A six-legged walking robot of 2.4 kg, sensors included, needs a floor for its body that also steadies the lower ends of six leg pivots. From the body's centre, x across and y along, the pivots stand at (±50, ±85) and (±69, 0). Each runs in a flanged bearing, 8 mm outside and 4 mm wide, entered from above and loaded sideways with up to 25 N. M3 screws join the floor to four pillars at (±30, ±36) and to a battery tray at (-13.7, -64) and (18, 4.2). A 20 mm strap centred on x = 13 passes down over the battery's face at y = -78 and back under the floor. Four 10 mm rubber feet stick below at (±29, ±48) and take the landing when power fails. It works in dry rooms; 300 are needed a year.

The plate must hold six bearings in true position and otherwise just tie screws together, so it is flat 2.28 mm aluminium 5052, laser-cut and tumbled. Laser edges are too rough for a bearing, so the six seats are drilled and reamed to 7.99 mm for a light press on the 8 mm rings; the flange stops each one.

Each pivot sits in a lobe of 12 mm radius, which leaves 8 mm of metal round the bearing. Between the lobes the sides draw in to x = ±34. That is as far as they can go: the rubber feet reach exactly there, and the pillar holes keep 2.3 mm of edge.

The near end is a hollow arc, on which a flat strap would sit askew. A notch 22 mm wide gives it a straight edge at y = -78, in line with the battery's face, with 1 mm of play each side. The screw holes are 3.4 mm for M3.

CAD program (build123d, mm):

```python
"""Bottom plate."""

import math
from collections import namedtuple
from build123d import *

CORNER_X, CORNER_Y, MIDDLE_X = 50, 85, 69  # swing axes
COXA, THIGH_L = 27, 76  # swing axis to lift axis, lift axis to knee
SWING_Z, LIFT_Z = 72, 63  # seat of the swing servos' ears; lift axes
LIFT_SEAT = 3  # the lift and knee servos' ears lie this far ahead of the swing axis
POSE = [("near right", 1, -1, -25, 21), ("middle right", 1, 0, 1, 20), ("far right", 1, 1, 31, 20),
        ("near left", -1, -1, -31, 24), ("middle left", -1, 0, 6, 18), ("far left", -1, 1, 34, 20)]
HORN_FACE = 16.5
M3_CLEAR = 3.4
PLATE = 2.28
LOBE_R, END_Y, WAIST_X = 12, 79, 34
WAIST_CORNERS = ((17, 22), (58, 30))  # y and radius of the two turns of each waist
PILLARS = [(i * 30, j * 36) for i in (-1, 1) for j in (-1, 1)]
TOE, TOE_R = (-8.5, -107.5), 2
CAP_WALL = 1.3
BEARING_SEAT = 7.99
PACK_AT, PACK = (8, -40), (34, 76, 33)  # two-cell pack
PACK_FACE, PACK_REAR = PACK_AT[1] - PACK[1] / 2, PACK_AT[1] + PACK[1] / 2
TRAY_WALL = 1.2
TRAY_PLAY = 0.5
BUFFER = 2
TRAY_W = PACK[0] + 2 * (TRAY_PLAY + TRAY_WALL)
TRAY_REAR = PACK_REAR + BUFFER + TRAY_WALL
TRAY_BOSS = (8, 7)  # for M3 inserts
TRAY_SCREWS = [(PACK_AT[0] - TRAY_W / 2 - TRAY_BOSS[0] / 2 + 1, -64), (18, TRAY_REAR + TRAY_BOSS[0] / 2 - 1)]  # on the left wall and on the rear wall
STRAP_X = 13
STRAP_W = 20
STRAP_PLAY = 1
UP = Vector(0, 0, 1)


def polar(r, degrees):
    return Vector(r * math.cos(math.radians(degrees)), r * math.sin(math.radians(degrees)))


def touch(centre, r, point, way):
    """Where a line from point touches the circle; way 1 lies anticlockwise of the point, seen from the centre."""
    d = Vector(point[:2]) - Vector(centre)
    p = Vector(centre) + polar(r, math.degrees(math.atan2(d.Y, d.X) + way * math.acos(r / d.length)))
    return p.X, p.Y


def rounded(corners):
    """A face through corners (x, y) or (x, y, radius)."""
    with BuildSketch(mode=Mode.PRIVATE) as outline:
        with BuildLine():
            Polyline(*[c[:2] for c in corners], close=True)
        make_face()
        for x, y, r in (c for c in corners if len(c) == 3):
            fillet(outline.vertices().sort_by_distance((x, y, 0))[0], r)
    face = outline.face()
    return face if face.normal_at().Z > 0 else -face


Leg = namedtuple("Leg", "name side row swing lift lean axis out back seats thigh shin")


def place_leg(name, side, row, swing, lean):
    axis = Vector(side * (CORNER_X if row else MIDDLE_X), row * CORNER_Y, 0)
    c, s = tuple(polar(1, swing))[:2]
    out, back = Vector(side * c, s, 0), Vector(-side * s, c, 0)
    slope = lambda degrees: out * polar(1, degrees).X + UP * polar(1, degrees).Y
    toe_drop = -Vector(TOE).rotate(Axis.Z, lean).Y + TOE_R + CAP_WALL
    lift = math.degrees(math.asin((toe_drop - LIFT_Z) / THIGH_L))  # sets the foot on the floor
    hip = axis + out * COXA - back * LIFT_SEAT + UP * LIFT_Z
    knee = hip + slope(lift) * THIGH_L
    seats = [Plane(axis + UP * SWING_Z, back, UP), Plane(hip, UP, -back), Plane(knee, slope(lean + 90), -back)]
    flip = PLATE * (side < 0)  # a left leg's plates are the right leg's, turned over
    thigh = Plane(hip - back * (HORN_FACE + flip), slope(lift), -back * side)
    shin = Plane(knee + back * (PLATE - flip), slope(lean), -back * side)
    return Leg(name, side, row, swing, lift, lean, axis, out, back, seats, thigh, shin)


LEGS = [place_leg(*pose) for pose in POSE]
AXES = [(leg.axis.X, leg.axis.Y) for leg in LEGS]


def body_outline():
    """Six lobes, a waist between each two, and a hollow arc at each end."""
    corner, middle = (CORNER_X, CORNER_Y), (MIDDLE_X, 0)
    inner, outer = [(WAIST_X, y, r) for y, r in WAIST_CORNERS]
    rise = CORNER_Y - END_Y
    end_r = (CORNER_X ** 2 + rise ** 2 - LOBE_R ** 2) / (2 * (LOBE_R + rise))
    end_centre = Vector(0, END_Y + end_r)
    meet = Vector(corner) + (end_centre - Vector(corner)).normalized() * LOBE_R
    with BuildSketch(mode=Mode.PRIVATE) as outline:
        add(rounded([(0, 0), middle, touch(middle, LOBE_R, inner, -1), inner, outer, touch(corner, LOBE_R, outer, 1), corner, (meet.X, meet.Y), (0, meet.Y)]))
        with Locations(end_centre):
            Circle(end_r, mode=Mode.SUBTRACT)
        with Locations(corner, middle):
            Circle(LOBE_R)
        mirror(about=Plane.XZ)
        mirror(about=Plane.YZ)
    return outline.sketch


outline = body_outline()
with BuildPart() as plate:
    with BuildSketch():
        add(outline)
        with Locations((STRAP_X, PACK_FACE)):  # the strap bears on a square edge in this notch
            RectangleRounded(STRAP_W + 2 * STRAP_PLAY, STRAP_W, 0.8, align=(Align.CENTER, Align.MAX), mode=Mode.SUBTRACT)
    extrude(amount=PLATE)
    with Locations(*AXES):
        Hole(BEARING_SEAT / 2)  # reamed, the bearings are pressed in from above
    with Locations(*PILLARS, *TRAY_SCREWS):
        Hole(M3_CLEAR / 2)

result = plate.part
```
